Two joints on a cutting machine's torch arm are clamped by hand. Each has an M8 bolt that can't turn, whose end stands about 8 mm out of a washer. We need the nut piece that tightens on it and carries a hinged ball handle.

The handle has a 14 mm round head and measures 51 mm from hinge to ball. Its forked end has a 5.2 mm slot, runs 5 mm past a 3 mm hinge pin, and its slot is 8.3 mm deep from the pin. It must swing from square to the bolt to straight in line with it, so that it can be spun past nearby parts.

The hand's pull gives 4 N·m and 2.5 kN in the bolt. Used outdoors. Each machine has two: 6,000 a year.

The piece is a nut at one end and a hinge tongue at the other, so it is turned from 14 mm free-cutting bar, the same diameter as the handle's head. It is then tapped, milled to a tongue, cross-drilled and zinc-plated.

The M8 thread is 10.4 mm long in a flat-bottomed hole of 12.4 mm. The bolt enters about 8 mm, so there is room to take up wear before it bottoms. Around the thread 104 mm² of steel carries 2.5 kN at 24 MPa.

The tongue is 5 mm thick, 0.2 mm less than the fork's slot. Its broad flats pass the 4 N·m, not the pin. Its shoulder lies 8.3 mm below the pin. The handle's end corners swing at about 8 mm, so they clear it. The tongue runs 5 mm past the pin, and its chamfered corners clear the bottom of the fork in the same way.

CAD program (build123d, mm):

```python
"""Lever hub, the same for both joints: z = 0 is its face on the washer, and the hinge pin lies at z = 22."""

from typing import NamedTuple
from build123d import *

class Drilling(NamedTuple):
    """A machined hole: depth at full diameter; thread is the tapped length, and d is then the major diameter."""

    at: tuple
    along: tuple
    d: float
    depth: float
    thread: float = 0
    fine: float = 0
    reamed: bool = False
    flat: bool = False
    lead_in: float = 0

    @property
    def pitch(self):
        return self.fine or COARSE[self.d]

    @property
    def core(self):
        return round(self.d - self.pitch + 0.01, 1) if self.thread else self.d


COARSE = {2.5: 0.45, 3: 0.5, 4: 0.7, 5: 0.8, 6: 1, 8: 1.25, 10: 1.5}
UP = (0, 0, 1)
FRONT = (0, 1, 0)
LEVER_D = 14
LEVER_ROOT = 22
TONGUE_T = 5
HINGE_END = 5
HINGE_ROOM = 8.3


def frame(at, z, x=None):
    return Plane(at, x_dir=x, z_dir=z).location


def outline(plane, corners, radius=0):
    with BuildSketch(plane) as sketch:
        Polygon(*corners, align=None)
        if radius:
            fillet(sketch.vertices(), radius)
    return sketch.sketch


def turn(section, place=Location(), mode=Mode.ADD):
    """Revolves a half section, given as (diameter, z) corners, about the z axis of place."""
    corners = [(d / 2, z) for d, z in section]
    sketch = outline(Plane(place * Plane.XZ.location), corners)
    revolve(sketch, Axis(place.position, Plane(place).z_dir), mode=mode)


def steps(start, *lands, bore=0, edge=0.5):
    """The half section of a stepped round from z = start through lands (diameter, end z), its ends chamfered."""
    section, z = [], start
    for d, end in lands:
        section += [(d, z), (d, end)]
        z = end
    first, last = lands[0][0], lands[-1][0]
    if edge:
        section = [(first - 2 * edge, start), (first, start + edge), *section[1:-1], (last, z - edge), (last - 2 * edge, z)]
    if bore and edge:
        return section + [(bore + 2 * edge, z), (bore, z - edge), (bore, start + edge), (bore + 2 * edge, start)]
    return section + [(bore, z), (bore, start)]


def drill(holes):
    for hole in holes:
        section = [(0, 0), (hole.d + 2 * hole.lead_in, 0)] + [(hole.d, hole.lead_in)] * bool(hole.lead_in)
        if hole.thread:
            section += [(hole.d, hole.thread), (hole.core, hole.thread)]
        section += [(hole.core, hole.depth), (0, hole.depth + (0 if hole.flat else 0.3 * hole.core))]
        turn(section, frame(hole.at, hole.along), Mode.SUBTRACT)


def cross_pin(d, through, z, along=FRONT):
    return Drilling(tuple(Vector(0, 0, z) - Vector(along) * (through / 2)), along, d, through + 1)


def cut_tongue(thickness, root, end):
    """Two flats, from z = root to past the piece's end, that leave a tongue along x."""
    with BuildSketch(Plane.XY.offset(root)) as flats:
        Rectangle(40, 40)
        Rectangle(40, thickness, mode=Mode.SUBTRACT)
    extrude(flats.sketch, 40, (0, 0, end), mode=Mode.SUBTRACT)


LEVER_THREAD = Drilling((0, 0, 0), UP, 8, 12.4, 10.4, flat=True)
HUB_HINGE_PIN, HANDLE_HINGE_PIN = (cross_pin(3, LEVER_D, z) for z in (LEVER_ROOT, 0))

with BuildPart() as hub:
    turn(steps(0, (LEVER_D, LEVER_ROOT + HINGE_END), edge=1))
    cut_tongue(TONGUE_T, LEVER_ROOT - HINGE_ROOM, +1)
    drill([LEVER_THREAD, HUB_HINGE_PIN])

result = hub.part
```
